The front end of a plotter's moving gantry needs a cover that keeps hands off its belt idler. Take v outward from the beam's end, x from its mid-plane and z from the cutting mat. The beam is 80 wide, with its top at z 70. On its end sits a plate 100 wide and 10 thick, up to z 80, with adjusting screws that reach v 29.2. Two M4 pillars end at v 30, x 24, z 22 and 47. The gantry passes over a fixed ridge, z 14 high and ending at v −4, then over a sloping panel that stays below z −10. Keys start at v 33.4 and mustn't be covered. The cover comes off for belt adjustment and gets knocked by board. It travels at 800 mm/s, so it should be light; 200 a year.

Light, rounded and knocked often, the cover is moulded in black ABS with a 2.5 mm wall. It is 116 mm wide and 44 mm deep at mid-height, with its top at z 92, which clears the end plate and the screws.

The mould opens vertically, so the walls lean 0.5°. That widens the cover downward: at the lower edge it reaches v 33.0, still 0.4 mm short of the keys. Two notches open from below, one for the beam and one 10 mm above the ridge. Their edges lean 3°, because core and cavity shut on each other there, and no side core is needed.

The lower edge is at z −6, at least 4 mm above the panel. The inner face meets the upper pillar at v 30 and stands 0.2 mm off the lower one, a gap that the screw closes. The two 4.5 mm screw holes lie across the mould's opening, so they are drilled in a jig. Shoulders have an 8 mm radius.

The model, in CadQuery:

```python
"""Front housing."""

import math
import cadquery as cq

CLEAR = {3: 3.4, 4: 4.5, 5: 5.5, 6: 6.6, 8: 9}
SKIN = 2.5  # wall of the covers and housings
RIDGE_H = 108
BEAM_W = 80
BEAM_Z = (22, 70)
FRONT_X, FRONT_V, FRONT_TOP, FRONT_NOTCH, HOUSING_LOW, HOUSING_R, HOUSING_EDGE, INNER_EDGE = (-58, 58), (-11.5, 32.5), 92, (8, 24), -6, 8, 3, 1
FRONT_SCREWS = [(24, 22), (24, 47)]
REAR_V = (-3.5, 98)
DRAFT = 0.5
FRONT_LEVEL = 47
SHUT_OFF = 3  # the edges of the covers' notches lean more, since cavity and core shut on each other along them


def about(middle, size):
    return middle - size / 2, middle + size / 2


def lean(z, level, angle=DRAFT):
    """How far a moulded wall has drawn in at the height z."""
    return (z - level) * math.tan(math.radians(angle))


def tapered(xs, ys, zs, level, angle):
    """A block that narrows upwards; its sizes in x and y hold at the level."""
    grow = -2 * lean(zs[0], level, angle)
    return (
        cq.Workplane("XY", origin=(sum(xs) / 2, sum(ys) / 2, zs[0]))
        .rect(xs[1] - xs[0] + grow, ys[1] - ys[0] + grow)
        .extrude(zs[1] - zs[0], taper=angle)
    )


def notch(xs, ys, zs):
    """Cut into a moulding from below by a pad on the core; its sizes hold at its top."""
    return tapered(xs, ys, zs, zs[1], SHUT_OFF)


def hood(inset):
    """The body of an end housing, or with inset the room in it, with rounded shoulders."""
    xs = FRONT_X[0] + inset, FRONT_X[1] - inset
    ys = -FRONT_V[1] + inset, -FRONT_V[0] - inset
    zs = HOUSING_LOW - (1 if inset else 0), FRONT_TOP - inset
    return (
        tapered(xs, ys, zs, FRONT_LEVEL, DRAFT)
        .faces(">Z").edges("<X or >X").fillet(HOUSING_R - inset)
        .faces("<Y or >Y").edges("not <Z").fillet(INNER_EDGE if inset else HOUSING_EDGE)
    )


# In the gantry's x and z, with y = -v.
RIDGE_ROOM = about(0, 2 * REAR_V[1]), (-FRONT_NOTCH[0], RIDGE_H), (HOUSING_LOW, FRONT_NOTCH[1])
BEAM_MOUTH = about(0, BEAM_W + 2), (0, 2 - FRONT_V[0]), (HOUSING_LOW, BEAM_Z[1] + 1)

cover = hood(0).cut(hood(SKIN))
for room in (BEAM_MOUTH, RIDGE_ROOM):
    cover = cover.cut(notch(*room))

screws = (
    cq.Workplane("XZ", origin=(0, -FRONT_V[1] - 1, 0))
    .pushPoints(FRONT_SCREWS)
    .circle(CLEAR[4] / 2)
    .extrude(-(SKIN + 2))
)

result = cover.cut(screws)
```
